A camera gimbal of 0.5 kg hangs under a drone, and this part carries it and houses its controller. The part bears on the belly's four pads, where M4 bolts stand 49 mm apart across and 72 mm along; the belly itself is 1 mm higher. The gimbal's top plate, 66 mm wide and 62 long, is screwed on from below at a height of 21 mm under the pads, by M3 screws on a 24 mm square. Crews must be able to undo the four M4 bolts with the gimbal in place. The controller is a 30 mm square board with parts 6 mm high. A 3 mm supply lead comes from behind, a 2.4 mm data lead comes down out of the belly over the board, and four 1.2 mm leads go down through the middle. Rain runs along the belly, so the board needs shelter. A hard landing at 6 g pulls with 30 N. Yearly number: 150.

I mill a box with a flange from 6061-T6. At 150 a year that needs no tool, and it joins a flat seat, threads and a shelter in one piece.

The flange is 60 × 83 mm and 3 mm thick. It is longer than the gimbal's plate, so the bolts stand 5 mm outside the plate's edge and a key reaches them from below. The body is 42 mm square with a 37 mm room, open at the top. Round the room, a foam frame on the rim fills the 1 mm gap to the belly.

The floor is 5 mm thick. Screws that enter it by 4 mm hold the gimbal's plate and end below the board. A 12 mm hole in the middle lets the four leads down. Behind are a 5 mm hole, for a grommet round the supply lead, and a 2 mm weep hole that starts 0.2 mm above the floor, as some water will get in. A pad stands 2 mm out of the front.

The model, in FreeCAD:

```python
"""Gimbal dock."""

import math

import FreeCAD as App
import Part
from FreeCAD import Vector

SIDES = (1, -1)
CLEAR = {2: 2.4, 2.5: 2.9, 3: 3.4, 4: 4.5}
GROMMET_BORE = 12
DOCK_FLANGE, DOCK_FLANGE_T, DOCK_BODY, DOCK_H, DOCK_ROOM, DOCK_FLOOR, DOCK_BOLTS, DOCK_SCREWS = (60, 83), 3, 42, 21, 37, 5, (49, 72), 24  # its bolts stand clear of the gimbal's plate
DOCK_KEY = (16, 2)  # the raised pad on its front
DOCK_PORT, DOCK_PORT_D = (8, -8), 5  # x and z of the hole for the supply lead
DOCK_WEEP, DOCK_WEEP_D = (-8, DOCK_FLOOR - DOCK_H + 1.2), 2  # drains the dock at its floor


def grid(pitch, centre=(0, 0)):
    """The corners of a hole pattern."""
    return [(centre[0] + i * pitch[0] / 2, centre[1] + j * pitch[1] / 2) for i in SIDES for j in SIDES]


def upright(shape, height):
    """The upright edges of a prism that hangs from z = 0."""
    return [e for e in shape.Edges if abs(e.CenterOfMass.z + height / 2) < 0.01]


def rounded_block(width, depth, height, radius):
    """A block with rounded corners that hangs from z = 0."""
    block = Part.makeBox(width, depth, height, Vector(-width / 2, -depth / 2, -height))
    return block.makeFillet(radius, upright(block, height))


flange = rounded_block(*DOCK_FLANGE, DOCK_FLANGE_T, 5.5)
bolts = [Part.makeCylinder(CLEAR[4] / 2, DOCK_FLANGE_T + 2, Vector(x, y, -DOCK_FLANGE_T - 1)) for x, y in grid(DOCK_BOLTS)]
flange = flange.cut(bolts)

body = rounded_block(DOCK_BODY, DOCK_BODY, DOCK_H, 7)
front = -DOCK_BODY / 2
back_x = (DOCK_KEY[0] + 16) / 2
front_x = back_x - 2 * DOCK_KEY[1] / math.tan(math.radians(26.6))
key = Part.Face(Part.makePolygon([
    Vector(-back_x, front + DOCK_KEY[1], 0),
    Vector(-front_x, front - DOCK_KEY[1], 0),
    Vector(front_x, front - DOCK_KEY[1], 0),
    Vector(back_x, front + DOCK_KEY[1], 0),
    Vector(-back_x, front + DOCK_KEY[1], 0),
])).extrude(Vector(0, 0, -DOCK_H))
body = body.fuse(key).removeSplitter()
body = body.makeFillet(6.5, [
    e for e in upright(body, DOCK_H)
    if abs(e.CenterOfMass.y - front) < 0.01 and abs(e.CenterOfMass.x) < DOCK_BODY / 2 - 8
])
dock = flange.fuse(body).removeSplitter()

# the room for the gimbal controller
dock = dock.cut(rounded_block(DOCK_ROOM, DOCK_ROOM, DOCK_H - DOCK_FLOOR, 5.5))

holes = [Part.makeCylinder(GROMMET_BORE / 2, DOCK_H + 2, Vector(0, 0, -DOCK_H - 1))]
for x, y in grid((DOCK_SCREWS, DOCK_SCREWS)):
    holes.append(Part.makeCylinder(3 / 2, DOCK_H + 2, Vector(x, y, -DOCK_H - 1)))
for (x, z), diameter in ((DOCK_PORT, DOCK_PORT_D), (DOCK_WEEP, DOCK_WEEP_D)):
    holes.append(Part.makeCylinder(diameter / 2, DOCK_BODY / 4, Vector(x, DOCK_BODY / 2, z), Vector(0, -1, 0)))
dock = dock.cut(holes).removeSplitter()

result = dock
Part.show(result)
```
